This is the input shaft of a 50:1 robot joint, with its pinion. Stations run along its axis from the point nearest the output axis, 38 mm away; positive is toward the motor.

- Gear: 50 face teeth between 94 and 118 mm diameter, tips 5.3 mm below the shaft's axis; mesh centred at 37. The shaft also crosses the gear's far side.
- Two taper bearings, bore 15, from 58 to 94.5; then an M15 × 1 nut, 9 long.
- Far bearing 15 × 24 × 5, seated at −61, held by a circlip.
- Seals: for a 12 mm shaft at −79 to −72, with the lip at −74; for 14 mm at 106.5 to 113.5.
- Coupling: bore 12, from 119.
- Hand drive: 8 mm square socket, inside a boss ending at −88.5.

Peak input is 4.0 N m, thrust 2.8 kN. Losses must stay near 40 %. Moving the shaft endwise must change the backlash. 400 a year.

The losses decide the thread. At 16 mm across with a mean lead of 5.35 mm, the lead angle is 7.3°, and a friction of 0.08 gives an efficiency of 0.61. Its flanks have leads of 5.25 and 5.45 mm, so the thread thickens toward the motor and 1 mm of travel changes the backlash by 0.037 mm.

The gear's far side leaves 5.3 mm under the axis, so the neck is 9.8 mm and clears the tips by 0.4. Bending there is estimated at 250 MPa, so the neck's corners are rounded with 1.5 mm.

Case-hardened 16MnCr5 serves flanks and seal tracks. The shaft is turned, its thread chased; after hardening it is straightened, ground true to the thread and lapped with its gear.

The far bearing's 15 mm seat is larger than the 12 mm seal track, so the bearing slides over the track unharmed. A 21 mm collar takes the thrust one way, the nut the other.

The part in CadQuery (millimetres):

```python
"""Pinion shaft."""

import math
import cadquery as cq

EDGE = 0.5  # lead-in and broken edge
BEARING_FIT = 0.01  # k5 to m5, under the pinion's bearings
LEAD_IN = {12: 10.2, 14: 12}  # DIN 3760: a seal's track, and the small end of the cone that leads the lip onto it
LEAD_IN_ANGLE = 20
RELIEF_W, RELIEF_DEPTH = 1.6, 0.25  # grinding reliefs
TAPER_BORE = 15
TAPER_T = 14.25
NOSE_BORE = 15
NOSE_B = 5
NOSE_SEAL = (12, 25, 7)
INPUT_SEAL = (14, 28, 7)
CLIP_GROOVE, CLIP_SLOT, CLIP_T = 14.3, 1.1, 1  # DIN 471, 15 x 1
THREAD_D, THREAD_DEPTH, THREAD_S = 16, 3, (23, 50)  # thin, for a lead angle of 7.3 degrees
STEEP, SLACK = -1, 1  # the flanks toward the boss and toward the motor
FLANK_ANGLE = {STEEP: 10, SLACK: 25}  # the offset makes them unequal
LEAD = {STEEP: 5.25, SLACK: 5.45}  # the thread thickens toward the motor: 1 of travel toward the boss takes up 0.037 of backlash
MESH_S, THREAD_LAND = 37, 2.1  # the crest that lies in the middle of the gear's face, and its width
CREST_CHAMFER, THREAD_ROOT_R = 0.25, 0.4
SQUARE, SQUARE_S, SQUARE_L, SQUARE_POSE = 8, -85.5, 6, -34
CENTRE_D = 3
NOSE_S, NOSE_SEAT_L, NOSE_COLLAR_D = -61, 7.5, 17  # the nose bearing's shoulder; its seat is larger than the seal's track
SHANK_D, SHANK_S, SHANK_R, COLLAR_D = 9.8, (-53, 53.5), 1.5, 21
TAPER_S = 58
CUP_SHOULDER_L = 8
NUT_S = TAPER_S + 2 * TAPER_T + CUP_SHOULDER_L
TRACK_S, STUB_D, SHAFT_END_S = (104, 114), 12, 130  # the input seal's track, and the end for the coupling


def tan(degrees):
    return math.tan(math.radians(degrees))


def lead_in_length(track):
    return round((track - LEAD_IN[track]) / 2 / tan(LEAD_IN_ANGLE), 1)


def thread_flank(flank, turns, depth):
    """Station of a flank of the pinion's thread, at a depth under the crest, so many turns on from the middle of the mesh."""
    return MESH_S + turns * LEAD[flank] + flank * (THREAD_LAND / 2 + depth * tan(FLANK_ANGLE[flank]))


CLIP_S = NOSE_S - NOSE_B - CLIP_T
CENTRE_DEPTH = CENTRE_D / 2 / tan(30)
NOSE_CONE_S = SQUARE_S + SQUARE_L
NOSE_END_D = LEAD_IN[NOSE_SEAL[0]]
END_CHAMFER = 0.3
SHAFT_SECTION = [  # (diameter, z); the origin is station 0
    (0, SQUARE_S + CENTRE_DEPTH), (CENTRE_D, SQUARE_S),
    (NOSE_END_D - 2 * END_CHAMFER, SQUARE_S), (NOSE_END_D, SQUARE_S + END_CHAMFER), (NOSE_END_D, NOSE_CONE_S),  # the square; the seal's cone lies behind it
    (NOSE_SEAL[0], NOSE_CONE_S + lead_in_length(NOSE_SEAL[0])), (NOSE_SEAL[0], NOSE_S - NOSE_SEAT_L - 1.5), (NOSE_BORE + BEARING_FIT, NOSE_S - NOSE_SEAT_L),
    (NOSE_BORE + BEARING_FIT, NOSE_S), (NOSE_COLLAR_D, NOSE_S), (NOSE_COLLAR_D, NOSE_S + 2), (SHANK_D, SHANK_S[0]),  # nose bearing, shank
    (SHANK_D, THREAD_S[0]), (THREAD_D, THREAD_S[0] + THREAD_DEPTH), (THREAD_D, THREAD_S[1] - THREAD_DEPTH), (SHANK_D, THREAD_S[1]),  # thread
    (SHANK_D, SHANK_S[1]), (COLLAR_D, TAPER_S - 1), (COLLAR_D, TAPER_S - END_CHAMFER), (COLLAR_D - 2 * END_CHAMFER, TAPER_S),
    (TAPER_BORE + BEARING_FIT, TAPER_S), (TAPER_BORE + BEARING_FIT, NUT_S - 1),  # taper bearings
    (TAPER_BORE, NUT_S - EDGE), (TAPER_BORE, TRACK_S[0] - EDGE), (INPUT_SEAL[0], TRACK_S[0]), (INPUT_SEAL[0], TRACK_S[1]),  # nut, input seal
    (STUB_D - BEARING_FIT, TRACK_S[1] + lead_in_length(INPUT_SEAL[0])),
    (STUB_D - BEARING_FIT, SHAFT_END_S - EDGE), (STUB_D - BEARING_FIT - 2 * EDGE, SHAFT_END_S),
    (CENTRE_D, SHAFT_END_S), (0, SHAFT_END_S - CENTRE_DEPTH)]
SHAFT_GROOVES = [  # from, to, diameter
    (CLIP_S + CLIP_T - CLIP_SLOT, CLIP_S + CLIP_T, CLIP_GROOVE),
    (NOSE_S - RELIEF_W, NOSE_S, NOSE_BORE - 2 * RELIEF_DEPTH),
    (TAPER_S, TAPER_S + RELIEF_W, TAPER_BORE - 2 * RELIEF_DEPTH)]
GROOVE_TURNS = range(-4, 2)


def groove_wall(flank, turns, depth):
    """The groove runs between the slack flank of one turn and the steep flank of the next."""
    return thread_flank(flank, turns + (flank == STEEP), depth)


def groove_section(turns):
    """The groove on the side of the mesh, +y, with the crests' chamfers and the round corners of its root."""
    over = 0.2
    walls = [[(THREAD_D / 2 + over, groove_wall(flank, turns, CREST_CHAMFER) - flank * (CREST_CHAMFER + over)),
              *[(THREAD_D / 2 - depth, groove_wall(flank, turns, depth)) for depth in (CREST_CHAMFER, THREAD_DEPTH)]] for flank in (SLACK, STEEP)]
    points = [*walls[0], *walls[1][::-1]]
    section = cq.Sketch().polygon([*points, points[0]]).vertices("<X").fillet(THREAD_ROOT_R)
    return section.reset().faces().val().moved(cq.Location(cq.Plane.named("YZ")))


# the shank's four corners are rounded
half = [(d / 2, z) for d, z in SHAFT_SECTION]
shank_corners = cq.selectors.BoxSelector(
    (SHANK_D / 2 - 0.01, SHANK_S[0] - 1, -1), (SHANK_D / 2 + 0.01, SHANK_S[1] + 1, 1))
profile = cq.Sketch().polygon([*half, half[0]]).vertices(shank_corners).fillet(SHANK_R).reset()
shaft = cq.Workplane("XZ").placeSketch(profile).revolve(360, (0, 0), (0, 1))

# After hardening it is straightened, and its journals are ground true to the flanks, which are then lapped with the gear.
lead = (LEAD[STEEP] + LEAD[SLACK]) / 2
for turns in GROOVE_TURNS:
    helix = cq.Wire.makeHelix(lead, lead, THREAD_D / 2).moved(
        cq.Location((0, 0, MESH_S + (turns + 0.5) * lead), (0, 0, 1), 90))
    groove = cq.Solid.sweep_multi([groove_section(turns), groove_section(turns + 1)], helix, True, True)
    shaft = shaft.cut(cq.Workplane(obj=groove))

for start, end, d in SHAFT_GROOVES:
    shaft = shaft.cut(
        cq.Workplane("XY", origin=(0, 0, start)).circle(THREAD_D / 2).circle(d / 2).extrude(end - start))

# takes an 8 mm square socket, to turn the joint by hand
around_square = (
    cq.Workplane("XY", origin=(0, 0, SQUARE_S))
    .circle(NOSE_BORE)
    .rect(SQUARE, SQUARE)
    .extrude(SQUARE_L)
    .rotate((0, 0, 0), (0, 0, 1), SQUARE_POSE)
)
shaft = shaft.cut(around_square)

result = shaft
```
